- Links crank and piston in a small oil-lubricated compressor at 2,850 rpm, and must also splash the oil: there is no pump.
- Datum: the crankshaft's axis, in the cylinder's middle plane.
- Crankpin: 17.96 mm across, 16 mm long, 20 mm off the axis, open at its front end. The crank's web begins 8 mm behind the middle plane.
- Piston pin: 11.97 mm across, 117 mm above the axis at top dead centre. The piston's bosses are at least 16 mm apart.
- Oil stands 41 mm below the axis; the sump's floor is 58 mm below.
- The rod swings inside a 51 mm bore that starts 64 mm above the axis.
- Gas force: 1.63 kN, pushing down, each turn.
- 20,000 a year, for 500 hours' running.

Because the crankpin is open at one end, the rod can be one piece, with no split big end or bolts. It is die-cast in aluminium A380 and runs directly on both pins. The eyes, 18 and 12 mm, are bored in one set-up, 97 mm apart.

The rod is 15 mm wide at the eyes, 0.5 mm clear of the crank's web. Pressure is 1,630 / (18 × 15) = 6 MPa at the big end and 9 MPa at the small one.

Between them runs an I-section. Its smallest area, near the piston, is about 75 mm², so the gas force gives 22 MPa.

A tapered dipper reaches 35 mm below the big end's centre. At the bottom of the stroke it is 14 mm under the oil and 3 mm above the floor. A 3 mm hole lets splash into each eye; the small end's is on top, away from the side the gas force loads.

The part in CadQuery (millimetres):

```python
"""Connecting rod. Its origin is the big end's centre, not the crankshaft's axis; +y points to the piston, z along the pins."""

import cadquery as cq

ROD_L = 97
PIN_D = 12
CRANKPIN_D = 18
ROD_HALF = 7.5
DIPPER_L = 35

ROD_EYES = [(0, CRANKPIN_D, 29), (ROD_L, PIN_D, 20)]  # place, bore, outside


def rod_casting():
    """An I-section between two eyes, with an oil dipper below."""
    pocket = (
        cq.Sketch()
        .polygon([(-5, 18), (5, 18), (3.2, ROD_L - 13), (-3.2, ROD_L - 13), (-5, 18)])
        .vertices()
        .fillet(2)
    )
    dipper = (
        cq.Sketch()
        .polygon([(-3.5, -12), (-1.8, -DIPPER_L), (1.8, -DIPPER_L), (3.5, -12), (-3.5, -12)])
        .vertices("<Y")
        .fillet(1)
    )
    rod = (
        cq.Workplane("XY")
        .polyline([(-8, 10), (8, 10), (6, ROD_L - 7), (-6, ROD_L - 7)])
        .close()
        .extrude(4.5, taper=3)
        .faces(">Z")
        .workplane(origin=(0, 0, 0))
        .placeSketch(pocket)
        .cutBlind(-2.8, taper=8)
    )
    rod = rod.union(cq.Workplane("XY").placeSketch(dipper).extrude(2, taper=3))
    for y, _, d in ROD_EYES:
        eye = cq.Solid.makeCone(d / 2, (d - 0.6) / 2, ROD_HALF, cq.Vector(0, y, 0))
        rod = rod.union(cq.Workplane(obj=eye))
    return rod.mirror("XY", union=True)


rod = rod_casting()
for y, bore, _ in ROD_EYES:
    rod = rod.cut(cq.Workplane("XY").center(0, y).circle(bore / 2).extrude(ROD_HALF, both=True))

# oil holes
pin_oil = cq.Solid.makeCylinder(1.5, 12, cq.Vector(0, ROD_L, 0), cq.Vector(0, 1, 0))
crankpin_oil = cq.Solid.makeCylinder(1.5, 12 * 2**0.5, cq.Vector(0, 0, 0), cq.Vector(1, 1, 0))
rod = rod.cut(cq.Workplane(obj=pin_oil)).cut(cq.Workplane(obj=crankpin_oil))

result = rod
```
